We want the whole switching unit of a transfer switch to lift out of its box from the front, with a screwdriver, while the box stays on the wall. This part carries the unit's two contactors.

Sizes are in mm from the middle of four M4 weld nuts on the box's flat back. The nuts are 85 apart across and 123 apart in height, 7 square and 3.5 high.

The contactors stand side by side, centred 42.5 left and right. Each has a foot 67 x 58, is 87 long above it and 103.5 high. Its underside has pilot holes for 3.5 screws at (22, 20) and (-22, -20) from its own centre. Those screws have heads 2.9 high.

There is room for 170 across, 250 in height and 15 in depth. The contactors and their fittings weigh up to 2 kg, so a 2 g road shock adds 2 x 2 x 9.81 = 39 N. The air inside may reach 50 °C. We build 20,000 a year.

Two sets of screws meet here: four that the service engineer undoes from the front, and four that hold the contactors and can stay hidden. A moulding in flame-retardant PC-ABS provides for both in one piece, 148 x 176 x 9.

- **Hollow from behind:** the contactors' screws enter from the rear through a 2.5 skin. The hollow is 6.5 deep, so heads 2.9 high clear the box by 3.6.
- **Bosses at the weld nuts:** they end 3.5 above the back, exactly on the nuts. Each M4 screw then clamps a solid column and doesn't bend the skin.
- **Front screws 61.5 from the middle:** the contactors end at 43.5, so a driver passes them.
- **Ribs:** three run lengthwise and one across, down to the box's back, to support the skin under the contactors. At 1.5 they are thinner than the skin, which limits sink marks.

The front also has shallow troughs beside the screws, backed to keep the wall at 2.5, and two notches in each end.

CAD program (CadQuery, mm):

```python
"""Plate."""

import cadquery as cq

NUT_H = 3.5
DRAFT, WALL, RIB = 0.5, 2.5, 1.5
PLATE_W = 148
PLATE_L = 176
PLATE_H = 9
NOTCH_W, NOTCH_L, NOTCH_XS = 31, 14, (-39.5, 44.5)
TROUGH, TROUGH_Y, TROUGH_Z, LAND_W = (140, 14), 61.5, 7, 10
EJECTOR_D, EJECTOR_XS, EJECTOR_Y = 5, (-66, -20, 20, 66), 84
SPACING = 85  # of the contactors and of the plate's screws
SLIP = 0.2
FEET = [(22, 20), (-22, -20)]
SCREW_HOLE = 3.8
O = [(0, 0)]
PLATE_SCREWS = [(sx * SPACING / 2, sy * TROUGH_Y) for sx in (-1, 1) for sy in (-1, 1)]


def both_ends(xs, y):
    return [(x, s * y) for x in xs for s in (-1, 1)]


def pad(spots, size, start, end, draft=0, r=0):
    """Sketches a circle (one size) or a rectangle (two sizes) at each spot, and extrudes it from start to end."""
    outline = cq.Sketch().push(spots)
    if not isinstance(size, tuple):
        outline = outline.circle(size / 2)
    else:
        outline = outline.rect(*size)
        if r:
            outline = outline.reset().vertices().fillet(r)
    return cq.Workplane("XY", origin=(0, 0, start)).placeSketch(outline.reset()).extrude(end - start, taper=draft)


inner_w, inner_l = PLATE_W - 2 * WALL, 2 * (TROUGH_Y - WALL) - TROUGH[1]
end_x = (TROUGH[0] + SPACING + LAND_W) / 4
notches = [(s * x, s * PLATE_L / 2) for x in NOTCH_XS for s in (-1, 1)]

outline = (
    cq.Sketch()
    .rect(PLATE_W, PLATE_L)
    .vertices()
    .fillet(1)
    .reset()
    .push(notches)
    .rect(NOTCH_W, 2 * NOTCH_L, mode="s")
    .reset()
)
plate = cq.Workplane("XY").placeSketch(outline).extrude(PLATE_H, taper=2 * DRAFT)

# hollow and ribbed from behind
hollow = (
    cq.Sketch()
    .rect(inner_w, PLATE_L - 2 * WALL)
    .push(notches)
    .rect(NOTCH_W + 2 * WALL, 2 * (NOTCH_L + WALL), mode="s")
    .reset()
)
plate = (
    plate.cut(cq.Workplane("XY").placeSketch(hollow).extrude(PLATE_H - WALL, taper=2 * DRAFT))
    .union(pad(both_ends([0], TROUGH_Y), (inner_w + WALL, TROUGH[1] + 3 * WALL), PLATE_H - WALL, TROUGH_Z - WALL, 2 * DRAFT))
    .union(pad([(i * inner_w / 4, 0) for i in (-1, 0, 1)], (RIB, inner_l + WALL), PLATE_H - WALL, 0, DRAFT))
    .union(pad(O, (inner_w + WALL, RIB), PLATE_H - WALL, 0, DRAFT))
    .union(pad(PLATE_SCREWS, 10, TROUGH_Z - WALL, NUT_H, 2 * DRAFT))
)
for xs, width in (([0], SPACING - LAND_W), ([-end_x, end_x], TROUGH[0] - 2 * end_x)):  # the screws sit on lands between these
    plate = plate.cut(pad(both_ends(xs, TROUGH_Y), (width, TROUGH[1]), PLATE_H, TROUGH_Z, 2 * DRAFT, r=3))
plate = (
    plate.cut(pad(both_ends(EJECTOR_XS, EJECTOR_Y), EJECTOR_D, PLATE_H, PLATE_H - SLIP))
    .cut(pad(PLATE_SCREWS, 5, 0, PLATE_H, DRAFT))
    .cut(pad([(s * SPACING / 2 + x, y) for s in (-1, 1) for x, y in FEET], SCREW_HOLE, 0, PLATE_H))
)

result = plate
```
